Two cylindrical housings hang one above the other in an underwater vehicle. This cross member holds their front ends between the side plates.

Places are x from the centreline / z above the floor, in mm.

- Electronics tube: 165.1 diameter, axis at z 229. Battery tube: 107.95, axis at z 74. Both slide in from the front.
- Two M4 screws hold the upper tube radially, 65° either side of its top; a key must reach them.
- Side plates at x ±185, with M5 screws at z 270 and 80.
- A beam lies above z 319.
- Thruster brackets, M4: ±99/215 and ±71/158; 40 N per thruster.
- Rail pins, 6 mm: ±44/30. Ballast rods, M5: ±79/43.
- Battery latches, M5: ±65/74. Guide lip, M3: ±31/21.
- Two lamp-lead clips behind, M4: ±122/238.
- Load in air: 110 N down.
- Sea water, 0 to 40 °C; 30 needed yearly.

The plate is 15 mm HDPE, routed in outline and then drilled from its edges in a jig. Two rings joined by a waist hold the tubes, and four arms run to the side plates, so water passes between them.

The seats are 0.8 mm larger than the tubes. Cooling from 20 to 0 °C shrinks the larger one by up to 166 x 0.0002 x 20 = 0.7 mm, so a little play remains. A 1 mm chamfer on the front edge guides each tube in.

Screws in the edge of HDPE would creep loose, so each arm end has a blind 9.95 mm seat for a steel barrel nut. The seat is 13.5 mm deep and its floor centres the nut on the screw.

A lower arm is 20 mm wide. With a quarter of the load at 117 mm from the ring: 27.5 x 117 / (15 x 20²/6) = 3 MPa. Flats are cut in the upper ring under the radial screws' heads, and inside corners have 5 mm radii.

The model, in build123d:

```python
"""Front frame."""

import math
from build123d import *

SIDES = (1, -1)
CLEAR = {2: 2.4, 2.2: 2.6, 2.9: 3.4, 3: 3.4, 4: 4.5, 4.2: 4.5, 5: 5.5, 8: 9}  # clearance holes
PITCH = {2: 0.4, 3: 0.5, 4: 0.7, 5: 0.8, 6: 1.0, 8: 1.25, 10: 1.5, 14: 1.5, 20: 1.5, 24: 1.5, 30: 1.0}
LEAD_IN = 0.5
WIDTH = 410
HULL_Z, POD_Z = 229, 74
PLATE_T = 20
INNER_X = WIDTH / 2 - PLATE_T
FRAME_T, FRAME_FILLET = 15, 5
HULL_RING_R, POD_RING_R, WAIST, SEAT_PLAY = 101, 68, 124, 0.8
NUT_X = INNER_X - 14
NUT_SEAT = 9.95
NUT_LENGTH = 12
BOLT_DEPTH = 23
UPPER_ROOT, UPPER_ARM_Z, UPPER_ARM_W = (90, 228), 270, 24
LOWER_ROOT, LOWER_ARM_W = (62, 50), 20
FRONT_ARM_Z = 80
LOBE_R = 12
CLIP_THREAD = 10.5
WAIST_CLIP_Z = 119
ARM_CLIP = (122, 238)
ARM_CLIP_TILT = 27
BEAM_T = 20
BEAM_Z = 319
ROD_AT = (79, 43)
RAIL_D = 15.875
RAIL_ANGLES = (-45, -135)
RAIL_SEAT = 6.2
HULL_D = 165.1
POD_D = 107.95
PIN_ANGLES, PIN_FACE_R = (65, -65), 100.5  # a key reaches the pin screws between top beam and upper arms
REAR_PIN_ANGLES, REAR_PIN_FACE_R = (116.5, -116.5), 105  # for the rear frame; they cut nothing here
CAP_SCREW_R = 87.5
CAP_SCREW_ANGLES = (35, 145, -70, -110)
LATCH_X = 65
LIP_SCREW_R = 61.7
LIP_ANGLES = (-60, -120)
INSERT_D = {3: 4, 4: 5.6, 5: 6.4}
EAR_CIRCLE = 100
EAR_ANGLES = (-8, -45)
EARS = [(EAR_CIRCLE * math.cos(math.radians(a)), EAR_CIRCLE * math.sin(math.radians(a))) for a in EAR_ANGLES]


def plan(points, radius=0, plane=Plane.XY):
    """A face through the points, with rounded corners."""
    with BuildSketch(plane) as face:
        with BuildLine():
            Polyline(*points, close=True)
        make_face()
        if radius:
            fillet(face.vertices(), radius)
    return face.sketch


def section(points):
    """Half the section (radius, z) of a round piece."""
    return plan(points, plane=Plane.XZ)


def bar(start, end, width):
    """A round-ended strip from one point to another."""
    with BuildSketch() as strip:
        SlotCenterPoint((Vector(start) + Vector(end)) / 2, end, width)
    return strip.sketch


def drill_depth(d, depth):
    """How far the tap drill goes for a blind thread."""
    return round(depth + 2 * PITCH[d], 1)


def blind_hole(d, depth):
    """A drilled hole with its point, from z = 0 down."""
    with BuildPart() as hole:
        revolve(section([(0, 2), (d / 2, 2), (d / 2, -depth), (0, -depth - 0.3 * d)]), Axis.Z)
    return hole.part


def tapped_hole(d, depth):
    """A blind thread with the drilled hole under it, from z = 0 down."""
    core, deep = (d - PITCH[d]) / 2, drill_depth(d, depth)
    with BuildPart() as hole:
        revolve(section([(0, 2), (d / 2, 2), (d / 2, -depth), (core, -depth), (core, -deep), (0, -deep - 0.6 * core)]), Axis.Z)
    return hole.part


def facing(origin, z_dir, x_dir=None):
    return Location(Plane(origin=origin, z_dir=z_dir, x_dir=x_dir))


def radial(angle, radius, z):
    """A place on a round face, with z pointing out."""
    return Rot(0, 0, angle) * Pos(radius, 0, z) * Rot(0, 90, 0)


def polar(radius, angle):
    return radius * math.cos(math.radians(angle)), radius * math.sin(math.radians(angle))


DOWN = (Align.CENTER, Align.CENTER, Align.MAX)
PINS = [(angle, PIN_FACE_R) for angle in PIN_ANGLES]  # from the top, and the radius under the head
REAR_PINS = [*[(angle, REAR_PIN_FACE_R) for angle in REAR_PIN_ANGLES], (0, BEAM_Z - HULL_Z)]
CAP_HOLES = [polar(CAP_SCREW_R, a) for a in CAP_SCREW_ANGLES]
RAILS = [(x, POD_Z + z) for x, z in (polar((POD_D + SEAT_PLAY + RAIL_D) / 2, a) for a in RAIL_ANGLES)]
FRAME_NUT_DEPTH, BEAM_NUT_DEPTH = ((t + NUT_LENGTH) / 2 for t in (FRAME_T, BEAM_T))


def frame_face(arm_z, front):
    """Two rings and four arms; y is the height above the floor."""
    with BuildSketch() as face:
        with Locations((0, HULL_Z)):
            Circle(HULL_RING_R)
        with Locations((0, POD_Z)):
            Circle(POD_RING_R)
        with Locations((0, (HULL_Z + POD_Z) / 2)):
            Rectangle(WAIST, HULL_Z - POD_Z)
        for s in SIDES:
            for (x, z), end_z, width in ((UPPER_ROOT, UPPER_ARM_Z, UPPER_ARM_W), (LOWER_ROOT, arm_z, LOWER_ARM_W)):
                add(bar((s * x, z), (s * NUT_X, end_z), width))
                with Locations((s * NUT_X, end_z)):
                    RectangleRounded(2 * (INNER_X - NUT_X), UPPER_ARM_W + 2, 3)
            with Locations((s * LATCH_X, POD_Z), (s * ROD_AT[0], ROD_AT[1])):
                Circle(LOBE_R)
            add(bar(*[(s * x, HULL_Z + z) for x, z in EARS], 2 * LOBE_R))
        offset(amount=FRAME_FILLET)
        offset(amount=-FRAME_FILLET)
        with Locations((0, BEAM_Z)):
            Rectangle(WIDTH, HULL_RING_R, align=(Align.CENTER, Align.MIN), mode=Mode.SUBTRACT)
        for angle, r in PINS if front else REAR_PINS[:2]:  # flats under the housing's pin screws
            with Locations(Pos(0, HULL_Z) * Rot(0, 0, angle) * Pos(0, r)):
                RectangleRounded(26, 12, FRAME_FILLET, align=(Align.CENTER, Align.MIN), mode=Mode.SUBTRACT)
        for z, d in ((HULL_Z, HULL_D), (POD_Z, POD_D)):
            with Locations((0, z)):
                Circle((d + SEAT_PLAY) / 2, mode=Mode.SUBTRACT)
    return face.sketch


def frame_holes(arm_z, front):
    """Through holes by diameter."""
    holes = {RAIL_SEAT: RAILS,
             CLEAR[5]: [(s * ROD_AT[0], ROD_AT[1]) for s in SIDES],
             CLEAR[4]: [(s * x, HULL_Z + z) for s in SIDES for x, z in EARS]}
    if front:
        holes[CLEAR[3]] = [(x, POD_Z + z) for x, z in (polar(LIP_SCREW_R, a) for a in LIP_ANGLES)]
        holes[INSERT_D[5]] = [(s * LATCH_X, POD_Z) for s in SIDES]
    else:
        holes[CLEAR[4]] += [(x, HULL_Z + z) for x, z in CAP_HOLES]
    return holes


def frame_nuts(arm_z):
    return [(s * NUT_X, z) for s in SIDES for z in (UPPER_ARM_Z, arm_z)]


def frame_bolt_places(arm_z):
    return [facing((s * INNER_X, z, FRAME_T / 2), (s, 0, 0)) for s in SIDES for z in (UPPER_ARM_Z, arm_z)]


PIN_DEPTH = 26
PIN_PLACES, REAR_PIN_PLACES = ([Pos(0, HULL_Z) * radial(90 + a, r, FRAME_T / 2) for a, r in pins] for pins in (PINS, REAR_PINS))
WAIST_CLIP_PLACES = [facing((s * WAIST / 2, WAIST_CLIP_Z, FRAME_T / 2), (s, 0, 0), (0, 1, 0)) for s in SIDES]
ARM_CLIP_PLACES = [facing((s * ARM_CLIP[0], ARM_CLIP[1], 0), (0, 0, -1), polar(1, 90 + s * ARM_CLIP_TILT)) for s in SIDES]
arm_z = FRONT_ARM_Z
front = True

with BuildPart() as frame:
    extrude(frame_face(arm_z, front), FRAME_T, dir=(0, 0, 1))
    seats = [e for e in frame.faces().sort_by(Axis.Z)[-1 if front else 0].edges() if e.is_closed]  # both housings come in from the front
    chamfer(seats, 2 * LEAD_IN)
    for d, places in frame_holes(arm_z, front).items():
        with Locations(*places):
            Hole(d / 2)
    with Locations(*[(x, y, FRAME_T * front) for x, y in frame_nuts(arm_z)]):  # from the forward face
        Cylinder(NUT_SEAT / 2, 2 * FRAME_NUT_DEPTH, mode=Mode.SUBTRACT)
    with Locations(*frame_bolt_places(arm_z)):
        add(blind_hole(CLEAR[5], BOLT_DEPTH), mode=Mode.SUBTRACT)
    with Locations(*(PIN_PLACES if front else REAR_PIN_PLACES)):
        Cylinder(CLEAR[4] / 2, PIN_DEPTH, align=DOWN, mode=Mode.SUBTRACT)
    with Locations(*(ARM_CLIP_PLACES if front else WAIST_CLIP_PLACES)):
        add(tapped_hole(4, CLIP_THREAD), mode=Mode.SUBTRACT)

result = frame.part
```
